This part joins a folding drone arm to the centre frame. Datum: the hinge axis, x outward along the arm, z up.

- Frame plates bear at z = ±26; M6 screws at x = -133 and -51, y = ±12; an 8 mm dowel in each plate at x = -133, y = 0
- The arm's tongue, 32 wide, swings from level to upright; level, its underside is at z = -15 and its rounded top at z = 25.5
- Two hinge bushes, 12 outside and 7 long, with 20 mm friction washers outside them
- A locking sleeve seats on a cone, 55 mm at x = 41 falling to 51.4 at x = 54; with the arm upright, its end, a ring 56.4 mm inside and 65 outside, bears at z = 20.5; the sleeve is 68.3 across its corners
- A rubber seal grips a 51 mm round neck from x = -44 to -38
- Three leads pass lengthwise through a seal for a 29 mm bore
- Load: 385 N upward at x = 812
- Wet, outdoors; 1,600 a year

The load makes 385 × 0.812 = 313 N m at the hinge. Most surfaces are round about one axis, so I turn the part from 7075-T6 and mill the rest.

Two 62 mm collars carry flats at ±26 for the plates. Between them the body narrows to 37 mm, round the 29 mm bore, to save weight. The bore opens into the hinge slot, so the leads run straight through.

The slot is 32.2 wide. Its floor at z = -15 is the stop for the level arm, and its inner end stops the upright one. Under the nose the floor is up to 12.5 thick, since it takes the cone's 6.6 kN. Flats leave each cheek 7 mm thick at the hinge, the length of a bush, and are 21 mm long for the washers.

A flat milled across the top at z = 20.5 lets the sleeve clamp the raised arm. Hard anodising guards the cone and slot against wear.

The model, in CadQuery:

```python
"""Root fork."""

import cadquery as cq

FRAME_HALF = 26  # from the arm axes to each centre plate
BOLT_D, BOLT_TAP_DRILL = 6, 5

NECK_D, NOSE_D, COLLAR_D, WAIST_D, FORK_BORE = 51, 55, 62, 37, 29
FORK_START, COLLAR_L, COLLARS, FORK_BOLT_Y, INNER_COLLAR_W = -140, 14, (-133, -51), 12, 38
NECK_GROOVES, GROOVE_W, GROOVE_D = (-23, -13), 2, 48
NOSE_START, CONE_START, NOSE_END = 16, 41, 54
CONE_END_D = 51.4
SLOT_W, SLOT_FLOOR, SLOT_CORNER = 32.2, -15, 5
PARK_Z, PARK_HALF = 20.5, 35.5  # run down onto this flat, the sleeve clamps the folded arm upright
BUSH_D = 12
BUSH_L = 7
DOWEL_D = 8
PRESS = 0.03
CHEEK_Y, CHEEK_FLAT, CHEEK_FLAT_R = SLOT_W / 2 + BUSH_L, 21, 4.763
FORK_SHOULDER = COLLARS[1] + COLLAR_L / 2
# (diameter, place along the axis)
FORK_OUTSIDE = [(COLLAR_D - 1, FORK_START), (COLLAR_D, FORK_START + 0.5), (COLLAR_D, FORK_START + COLLAR_L), (WAIST_D, FORK_START + COLLAR_L), (WAIST_D, FORK_SHOULDER - COLLAR_L),
                (COLLAR_D, FORK_SHOULDER - COLLAR_L), (COLLAR_D, FORK_SHOULDER), (NECK_D, FORK_SHOULDER), (NECK_D, NOSE_START - 4), (NOSE_D, NOSE_START), (NOSE_D, CONE_START),
                (CONE_END_D, NOSE_END)]
FORK_BOLTS = [(x, y) for x in COLLARS for y in (FORK_BOLT_Y, -FORK_BOLT_Y)]

fork = (
    cq.Workplane("XZ")
    .polyline([(x, d / 2) for d, x in [(0, FORK_START), *FORK_OUTSIDE, (0, NOSE_END)]])
    .close()
    .revolve(360, (0, 0, 0), (1, 0, 0))
)
for x in NECK_GROOVES:
    fork = fork.cut(cq.Workplane("YZ", origin=(x, 0, 0)).circle(NOSE_D / 2).circle(GROOVE_D / 2).extrude(GROOVE_W))

for s in (1, -1):
    # flats for the centre plates
    for x in COLLARS:
        fork = fork.cut(cq.Workplane("XY").box(COLLAR_L, COLLAR_D, 10).translate((x, 0, s * (FRAME_HALF + 5))))
    fork = fork.cut(cq.Workplane("XY").box(COLLAR_L, 20, COLLAR_D).translate((COLLARS[0], s * (INNER_COLLAR_W / 2 + 10), 0)))
    # flats for the friction washers
    fork = fork.cut(
        cq.Workplane("XY")
        .center(0, s * (CHEEK_Y + CHEEK_FLAT_R))
        .slot2D(CHEEK_FLAT + 2 * CHEEK_FLAT_R, 2 * CHEEK_FLAT_R)
        .extrude(NOSE_D / 2, both=True)
    )

fork = fork.cut(cq.Workplane("XY", origin=(0, 0, PARK_Z)).box(2 * PARK_HALF, COLLAR_D, 10, centered=(True, True, False)))

# its floor stops the open arm, its end the folded one
fork = fork.cut(
    cq.Workplane("XY", origin=(-NECK_D / 2, 0, SLOT_FLOOR))
    .box(100, SLOT_W, 50, centered=(False, True, False))
    .edges("|Z")
    .fillet(SLOT_CORNER)
)

for s in (1, -1):
    plate = cq.Workplane("XY", origin=(0, 0, s * FRAME_HALF))
    fork = fork.cut(plate.pushPoints(FORK_BOLTS).circle(BOLT_D / 2).extrude(-s * 10.5))
    fork = fork.cut(plate.pushPoints(FORK_BOLTS).circle(BOLT_TAP_DRILL / 2).extrude(-s * 13))
    # the dowels pass 6 kN into each plate
    fork = fork.cut(plate.pushPoints([(COLLARS[0], 0)]).circle((DOWEL_D - PRESS) / 2).extrude(-s * 9.5))

fork = fork.cut(cq.Workplane("YZ", origin=(FORK_START, 0, 0)).circle(FORK_BORE / 2).extrude(-FORK_START - NECK_D / 2 + 4))
fork = fork.cut(cq.Workplane("XZ").circle(BUSH_D / 2).extrude(30, both=True))

result = fork
```
